A magnetic sensor reads the guide tape ahead of a swivelling drive unit, and needs a holder. Datum: the floor under the swivel axis, x across, −y the leading way, z up. The sensor is 140 mm long across the vehicle, 17 deep and 25 high, and weighs 150 g. Its underside must be at z = 30, its front face at y = −153, its middle at x = 0. Two M4 threads enter that face at x = ±55, z = 44. The only support is a steel side plate whose inner face is x = 85 and whose end is y = −150; it has M5 clearance holes at y = −140, z = 42 and 62. Steel close to the sensor would bend the field it reads. Allow shocks of 5 g and floor dirt. Quantity: 400 a year.

Because the sensor reads a weak field, the bracket is aluminium: 3 mm 5052-H32, which bends without cracking at a 3 mm inside radius. One bend gives an L, laser-cut and folded, so no tool is needed.

The long leg lies across the sensor's front face, from x = −70 to the side plate. The short leg runs back 25 mm along the plate and takes the two M5 screws. Its inner face is 12 mm from the sensor's end, which leaves room for the nuts.

The sensor hangs from one side. At 5 g its 7.4 N acts 82 mm from the short leg: 605 N mm on a section of 40 × 3 mm, or 10 MPa in the weak direction. The 40 mm height makes it much stiffer against bumps.

The lower edge is at z = 32, 2 mm above the sensor's underside, so the bracket is not the first thing to scrape. Tumbling rounds the edges; bare aluminium needs no coating here.

The part in build123d (millimetres):

```python
"""Tape sensor bracket. Each drive unit has two, so that a sensor leads it whichever way it runs."""

from build123d import *

CHEEK_X = 85
TAPE_BRACKET_T, TAPE_BRACKET_Y, TAPE_BRACKET_Z = 3, 153, (32, 72)
TAPE_BRACKET_SCREWS = [(-140, 42), (-140, 62)]
TAPE_SIZE = (140, 17, 25)
TAPE_SCREWS = [(-55, 44), (55, 44)]
CLEARANCE = {3: 3.4, 4: 4.5, 5: 5.5, 6: 6.6, 8: 9}  # ISO 273
BASE = (Align.CENTER, Align.CENTER, Align.MIN)
CENTRE = [(0, 0)]


def boss(d, z0, z1, spots=CENTRE, on=Plane.XY, mode=Mode.ADD):
    """Cylinders on the piece being built, from z0 to z1 along the plane's normal."""
    with Locations(*[on.location * Pos(x, y, z0) for x, y in spots]):
        Cylinder(d / 2, z1 - z0, align=BASE, mode=mode)


def bore(d, z0, z1, spots=CENTRE, on=Plane.XY):
    boss(d, z0, z1, spots, on, Mode.SUBTRACT)


def bent_section(points, t, r, on):
    """The section of a bent sheet, t thick, that lies to the left of the points; r is the inside radius."""
    ways = [(Vector(b) - Vector(a)).normalized() for a, b in zip(points, points[1:])]
    lefts = [Vector(-w.Y, w.X) for w in ways]
    mitres = [lefts[0], *[(a + b) / (1 + a.dot(b)) for a, b in zip(lefts, lefts[1:])], lefts[-1]]
    far = [Vector(p) + m * t for p, m in zip(points, mitres)]
    turns_left = [a.cross(b).Z > 0 for a, b in zip(ways, ways[1:])]
    with BuildSketch(on) as outline:
        with BuildLine():
            FilletPolyline(*points, radius=[r + t if left else r for left in turns_left])
            FilletPolyline(*far, radius=[r if left else r + t for left in turns_left])
            Line(points[0], far[0])
            Line(points[-1], far[-1])
        make_face()
    return outline.sketch


low, high = TAPE_BRACKET_Z
front = -TAPE_BRACKET_Y - TAPE_BRACKET_T
with BuildPart() as bracket:
    line = [(-TAPE_SIZE[0] / 2, front), (CHEEK_X, front), (CHEEK_X, TAPE_BRACKET_SCREWS[0][0] + 9)]
    extrude(bent_section(line, TAPE_BRACKET_T, TAPE_BRACKET_T, Plane.XY.offset(low)), high - low, dir=(0, 0, 1))
    bore(CLEARANCE[5], CHEEK_X - TAPE_BRACKET_T, CHEEK_X, TAPE_BRACKET_SCREWS, Plane.YZ)
    bore(CLEARANCE[4], TAPE_BRACKET_Y, -front, TAPE_SCREWS, Plane.XZ)

result = bracket.part
```
